- Two of these carry the heated chamber of a benchtop vacuum oven inside its sheet cabinet; 2,000 a year.
- Datum: y from the front frame's front face, z from the top of the base sheet, x from the bearer's middle.
- It fits between the frames' inner faces, at y 1.5 and 412.5. Each frame has a flange 1.5 thick lying on the base, up to y 20 in front and from y 394 at the rear.
- On top, at z 20, lies a strip 40 wide, from y 20 to 410. M3 screws hold it from above at y 100 and 390.
- Two chamber feet stand on the strip at y 45 and 209. M6 bolts reach them from below, through 22 mm holes in the base.
- The chamber must shift 2 mm fore and aft before the bolts are tightened.
- Load: 75 N at y 45 and 225 N at y 209.

The bearer has to hold a strip 20 mm above the base and leave room underneath for bolt heads and a socket. A channel with its legs down does both. It is laser cut and folded from 1.5 mm DC01, 50 wide, 20 high and 411 long, so it fills the space between the frames and can be welded to them and to the base.

Taken as a beam on its ends alone, it sees 25 N·m at the rear foot. On a section modulus of about 310 mm³ that is 80 MPa, which mild steel sheet carries without the base's help.

The legs are cut back 3 mm high over the last 20 mm at each end, to pass over the frames' flanges. The bolts go through slots 7 wide and 11 long, which give 2.5 mm of shift either way. Two 4.2 mm holes take M3 clinch nuts for the strip's screws.

CAD program (CadQuery, mm):

```python
"""Bearer. The origin is the middle of its top face, which lies at y 207 and z 20 in the brief; the axes run the same way."""

import cadquery as cq

WIDE_CLEARANCE = {3: 4, 3.5: 4.5, 4: 5, 5: 6, 6: 7}  # where a folded piece is set true before its screws are tightened
CLINCH = {3: (6.3, 4.2, 1.5), 4: (7.9, 5.4, 2), 6: (11, 8.7, 4)}  # body, hole in the sheet, height
DEPTH = 415
SKIN_T = 1
FRAME_T = 1.5
BASE_T = 1.5
FRAME_FLANGE = 20
REAR_Y = DEPTH - SKIN_T  # the rear frame's rear face
BEARER_W = 50
BEARER_H = 20
BEARER_L = REAR_Y - 2 * FRAME_T
BEARER_SLOT = 11
RIB_YS = (45, 209)
SLIDE_SCREW = (3, 8)
SLIDE_SCREW_YS = (100, 390)
ABOVE = (True, True, False)


def row(middle, pitch, count=2):
    return [middle + pitch * (k - (count - 1) / 2) for k in range(count)]


def channel(width, depth, length, t):
    """A U along y with its back under the xy plane and its legs toward -z; inside radius one thickness."""
    base = cq.Workplane("XY", origin=(0, 0, -depth))
    outside = base.box(width, length, depth, centered=ABOVE).edges("|Y and >Z").fillet(2 * t)
    inside = base.box(width - 2 * t, length, depth - t, centered=ABOVE).edges("|Y and >Z").fillet(t)
    return outside.cut(inside)


frame_flanges = (
    cq.Workplane("XY", origin=(0, 0, -BEARER_H))
    .pushPoints([(0, y) for y in row(0, BEARER_L)])
    .box(BEARER_W, 2 * FRAME_FLANGE, 2 * FRAME_T, centered=ABOVE)
)
rib_slots = (
    cq.Workplane("XY", origin=(0, -REAR_Y / 2, 0))
    .pushPoints([(0, y) for y in RIB_YS])
    .slot2D(BEARER_SLOT, WIDE_CLEARANCE[6], 90)
    .extrude(-BASE_T)
)
slide_holes = (
    cq.Workplane("XY", origin=(0, -REAR_Y / 2, 0))
    .pushPoints([(0, y) for y in SLIDE_SCREW_YS])
    .circle(CLINCH[SLIDE_SCREW[0]][1] / 2)
    .extrude(-BASE_T)
)

bearer = (
    channel(BEARER_W, BEARER_H, BEARER_L, BASE_T)
    .cut(frame_flanges)  # over the frames' flanges
    .cut(rib_slots)
    .cut(slide_holes)
)

result = bearer
```
